A delivery robot looks ahead through a glossy black band on its head. This part is the band: it hides the mountings, and the sensors see past it.

Datum: the line where the head's top and face planes meet. They enclose 116 degrees.

- The cover has a sunk seat for it, 2.1 mm deep and 148.6 mm wide, from 83 mm down the face to 32 mm back along the top. The outside of the edge is rounded to 6 mm. Behind each camera hole the seat is open 26 mm across, and behind the 3D sensor's opening 108 x 23 mm, down to 81 mm.
- Two camera lenses, 16 mm across with a 12 mm mouth, stand 50 mm each side of the middle, 29 mm down the face. They look level, while the face leans back 13 degrees; the middle of each tip lies 2.5 mm behind the face plane, and its upper rim enters the band. Each needs a free view of 50 degrees to every side.
- A 3D sensor with a front of 102 x 16 mm sits in the middle, 71 mm down, just behind the band.
- No fasteners may show. 60 a year.

Both faces of the band are flat, so it can be cut as a flat blank and bent hot along one line. I use 2 mm black acrylic: it is glossy without paint, and leaves 0.1 mm of the seat's depth for adhesive, which also answers the wish for no fasteners.

The blank is laser-cut 148 mm wide. The bend has a 6 mm outside radius and turns the sheet by 64 degrees.

Black acrylic is opaque, so every sensor gets an opening. The camera holes are 27 mm across, and a lens tip has 5.1 mm of room where it enters. The view sets their size: the lens looks level, so 50 degrees down is 63 degrees from square to the leaning face. The lower edge of its mouth lies 5.3 mm below the hole's middle and 3.8 mm behind the front of the band, so the hole must reach 5.3 + 3.8 x tan 63° = 12.8 mm down. It reaches 13.5 mm. A 22 mm hole clears the tip too, but reaches only 11 mm, and past it the full mouth sees only 43 degrees down. The price of the larger holes is that half a millimetre of the seat shows round them. The 3D sensor shows whole in an opening of 104 x 17 mm with 4 mm corners. Under it a strip of about 3.6 mm remains, the narrowest part of the pane. Once the pane is bonded, the seat holds the strip's lower edge.

The model, in OpenSCAD:

```openscad
// Front window, drawn in its place on the robot: z is the height over the floor, -y is ahead, and the datum line lies at y = -5, z = 948.

$fn = 96;
eps = 0.01;

TOP_SLOPE = 12.5;
BROW = [-5, 948];
CREASE = [-19, 888];
WINDOW_HALF = 74;
WINDOW_T = 2;
WINDOW_Z = 867;
WINDOW_Y = 27;
BROW_R = 6;
CAMERA_X = 50;
FRONT_CAMERA_Z = 920;
DEPTH_Z = 879;

FACE_SLOPE = atan2(BROW[1] - CREASE[1], BROW[0] - CREASE[0]);

function top_z(y) = BROW[1] + (y - BROW[0]) * tan(TOP_SLOPE);

// How far up the face of the head a height lies, from the brow (negative below it).
function on_face(z) = (z - BROW[1]) / sin(FACE_SLOPE);

// The side profile of the head, as [y, z], with the face running straight down.
module brow(inset) {
    run = (CREASE[0] - BROW[0]) / (CREASE[1] - BROW[1]);
    offset(r = BROW_R - inset)
        offset(delta = -BROW_R)
            polygon([
                [220, 840],
                [220, top_z(220)],
                BROW,
                [BROW[0] + run * (840 - BROW[1]), 840]
            ]);
}

module window_pane() {
    rotate([90, 0, 90])
        linear_extrude(2 * WINDOW_HALF, center = true)
            intersection() {
                difference() {
                    brow(0);
                    brow(WINDOW_T);
                }
                // lower end, square to the face
                translate(BROW)
                    rotate(FACE_SLOPE)
                        translate([WINDOW_Z - BROW[1] - 2, -200])
                            square([300, 400]);
                // rear end, square to the top
                translate(BROW)
                    rotate(TOP_SLOPE)
                        translate([WINDOW_Y - BROW[0] - 300, -200])
                            square([300, 400]);
            }
}

difference() {
    window_pane();
    translate([0, BROW[0], BROW[1]])
        rotate([FACE_SLOPE, 0, 0])
            translate([0, 0, -5])
                linear_extrude(5 + eps) {
                    for (x = [-CAMERA_X, CAMERA_X])
                        translate([x, on_face(FRONT_CAMERA_Z)])
                            circle(13.5); // the lenses look level through the leaning face, and need 12.8 below the middle to see 50 degrees down
                    translate([0, on_face(DEPTH_Z)])
                        offset(r = 4)
                            square([104 - 2 * 4, 17 - 2 * 4], center = true);
                }
}
```
